A welder in gloves lifts and turns this ring to lock the fibre plug into a handheld laser welding head, or to free it. Distances run from the socket's end face: behind it the ring slides on 28.12 mm lands and may reach back 10.2 mm to a 32.5 mm shoulder, and a sprung thrust washer, 22 to 28 mm in diameter, has its far face 6.65 mm back, beside two sectors in the socket that allow a stop 2.5 mm thick to swing 45°; in front stand two dogs, 2.7 mm wide, 1.5 mm high and 19.2 mm across. The sectors run from the line of the plug's pins away from the nearer dog, and the shoulder has an index mark for locked, at 90° to the pins, and one for open, in line with a dog. The plug has a 15.5 mm ferrule and two 2.5 mm pins, 20 mm over the tips, which lie level with the end face, 45° clockwise from the dogs as seen from in front, and must be covered when locked, and the spring pulls the ring back with 29 N at rest and 48 N when lifted 1.6 mm; yearly need 1,500.

One pair of notches does both tasks. They are 2.9 mm wide and 20.8 mm from end to end, cut through the 2 mm end wall. Lifted and turned 45°, they let the plug's pins through. Turned back, they drop over the dogs, and the solid wall covers the pins. The ring then cannot turn until it is lifted again.

While open, the wall rests on the dogs with about 47 N over 9.3 mm², or 5 N/mm². That load and the pins work on the same narrow edges at every change, so I use stainless 303, turned and then milled.

The 28.2 mm bore is 10 mm deep and runs on the socket's lands with 0.08 mm of play. Two M2.5 set screws through its wall push on the thrust washer and also stop the turn in the sectors. They sit in a plain 32.5 mm band with an index mark. Beyond it the ring is 33 mm and diamond-knurled, for a gloved hand that must pull 48 N.

The model, in build123d:

```python
"""Bayonet ring, as it stands when locked.

x = 0 is its open end, 10 mm behind the socket's end face, and x runs forward, out of the socket.
The plug's pins lie along z; the holes named back and front are on the +z and -z sides.
"""

from collections import namedtuple
from math import cos, radians, sin, sqrt, tan
from build123d import *

INSERT_D = 5
FLUTE_D = 4
SOCKET_U, SOCKET_L, SOCKET_D, FERRULE_D, PIN_D, PIN_L = 120, 29, 32.5, 15.5, 2.5, 20
BAYONET_U, BAYONET_L, BAYONET_D, BAYONET_TURN = 139, 12, 33, 45
BAYONET_BORE = 28.2
STOP_U = 141.1
STOP_D = 2.5
X = Vector(1, 0, 0)
Z = Vector(0, 0, 1)
UP = (Align.CENTER, Align.CENTER, Align.MIN)
PITCH = {2: 0.4, 2.5: 0.45, 3: 0.5, 4: 0.7, INSERT_D: 0.5, 6: 1}
Outline = namedtuple("Outline", "plane corners start end")  # corners (a, b, radius), extruded from start to end
Holes = namedtuple("Holes", "spots way d depth kind", defaults=["drill"])  # drill, flat, bore, ream, tap, flat tap, sink
Turned = namedtuple("Turned", "outside inside threads", defaults=[[]])  # (x, diameter), in order of rising x


def box(a0, a1, b0, b1, radius=0):
    return [(a0, b0, radius), (a1, b0, radius), (a1, b1, radius), (a0, b1, radius)]


def sketch_of(outline):
    with BuildSketch(outline.plane.offset(outline.start), mode=Mode.PRIVATE) as sketch:
        Polygon(*[c[:2] for c in outline.corners], align=None)
        for a, b, radius in outline.corners:
            if radius:
                fillet(sketch.vertices().sort_by_distance((a, b, 0))[0], radius)
    return sketch.sketch


def pad(outline, mode=Mode.ADD):
    extrude(sketch_of(outline), outline.end - outline.start, dir=outline.plane.z_dir, mode=mode)


def cut(*outlines):
    for outline in outlines:
        pad(outline, Mode.SUBTRACT)


def spin(points, plane=Plane.XY, mode=Mode.ADD):
    """Revolves (x, diameter) points about the plane's x axis."""
    with BuildSketch(plane, mode=Mode.PRIVATE) as sketch:
        Polygon(*[(x, d / 2) for x, d in points], align=None)
    revolve(sketch.sketch, Axis(plane.origin, plane.x_dir), mode=mode)


def turn(piece):
    inside = piece.inside or [(piece.outside[0][0], 0), (piece.outside[-1][0], 0)]
    spin(piece.outside + inside[::-1])


def pilot(holes):
    """Diameter and depth of the drill that goes before a tap or reamer."""
    if "tap" in holes.kind:
        return holes.d - PITCH[holes.d], holes.depth + 1.8 * PITCH[holes.d]
    if holes.kind == "ream":
        return round(holes.d - 0.2, 1), holes.depth + 0.6
    return holes.d, holes.depth


def drill(*groups):
    for holes in groups:
        core, deep = pilot(holes)
        point = 0 if holes.kind in ("flat", "flat tap", "bore") else core / 2 * tan(radians(20))
        mouth = [(0, holes.d), (holes.depth, holes.d)]
        if holes.kind == "sink":
            mouth = [(0, holes.d + 2.3), (1.15, holes.d), (deep, holes.d)]
        steps = mouth + ([(holes.depth, core), (deep, core)] if core < holes.d else [])
        for p in holes.spots:
            plane = Plane(p, x_dir=holes.way, z_dir=Plane(p, z_dir=holes.way).x_dir)
            spin([(0, 0), *steps, (deep + point, 0)], plane, Mode.SUBTRACT)


def cut_flutes(start, places, length, d=FLUTE_D):
    """Flutes along x, which begin with a ball end."""
    with Locations(*[Plane((start, y, z), z_dir=X * length) for y, z in places]):
        Cylinder(d / 2, abs(length), align=UP, mode=Mode.SUBTRACT)
        Sphere(d / 2, mode=Mode.SUBTRACT)


def diamond_knurl(d, start, end, count=44, deep=0.22):
    """Vee grooves that cross at 30 degrees each way."""
    places = [Rot(k * 360 / count, 0, 0) * Pos((start + end) / 2, 0, d / 2) for k in range(count)]
    for lean in (-30, 30):
        with Locations(*[place * Rot(0, 0, lean) for place in places]):
            Box((end - start) / cos(radians(lean)), deep * sqrt(2), deep * sqrt(2), rotation=(45, 0, 0), mode=Mode.SUBTRACT)


DOG_HALF = PIN_D / 2 + 0.1
LOCKED = Plane(Rot(BAYONET_TURN, 0, 0) * Plane.YZ.location)  # its second axis runs through the dogs and the ring's notches
MARK_D, MARK_L, MARK_R = 2, 2, SOCKET_D / 2 + 0.85
MARKS = [(-MARK_R * cos(radians(a)), MARK_R * sin(radians(a))) for a in (0, BAYONET_TURN)]  # places of the socket's marks for locked and open; the ring's one mark is cut at the first
BAYONET_DEEP, KNURL_AT, KNURL_END, NOTCH_R = SOCKET_U + SOCKET_L - BAYONET_U, 3.8, BAYONET_L - 1, PIN_L / 2 + 0.4
BAYONET = Turned([(0, SOCKET_D), (KNURL_AT - 0.4, SOCKET_D), (KNURL_AT, BAYONET_D), (KNURL_END, BAYONET_D), (BAYONET_L, BAYONET_D - 2)],
                 [(0, BAYONET_BORE), (BAYONET_DEEP, BAYONET_BORE), (BAYONET_DEEP, FERRULE_D + 0.25), (BAYONET_L, FERRULE_D + 0.25)])
NOTCHES = Outline(LOCKED, box(-DOG_HALF - 0.1, DOG_HALF + 0.1, -NOTCH_R, NOTCH_R, 1.1), BAYONET_DEEP, BAYONET_L)
BAYONET_HOLES = {side: Holes([X * (STOP_U - BAYONET_U) + s * SOCKET_D / 2], -s, STOP_D, 3.2, "tap") for side, s in (("back", Z), ("front", -Z))}

with BuildPart() as ring:
    turn(BAYONET)
    diamond_knurl(BAYONET_D, KNURL_AT, KNURL_END)
    cut(NOTCHES)
    cut_flutes(MARK_L, MARKS[:1], -MARK_L - 1, MARK_D)
    drill(*BAYONET_HOLES.values())

result = ring.part
```
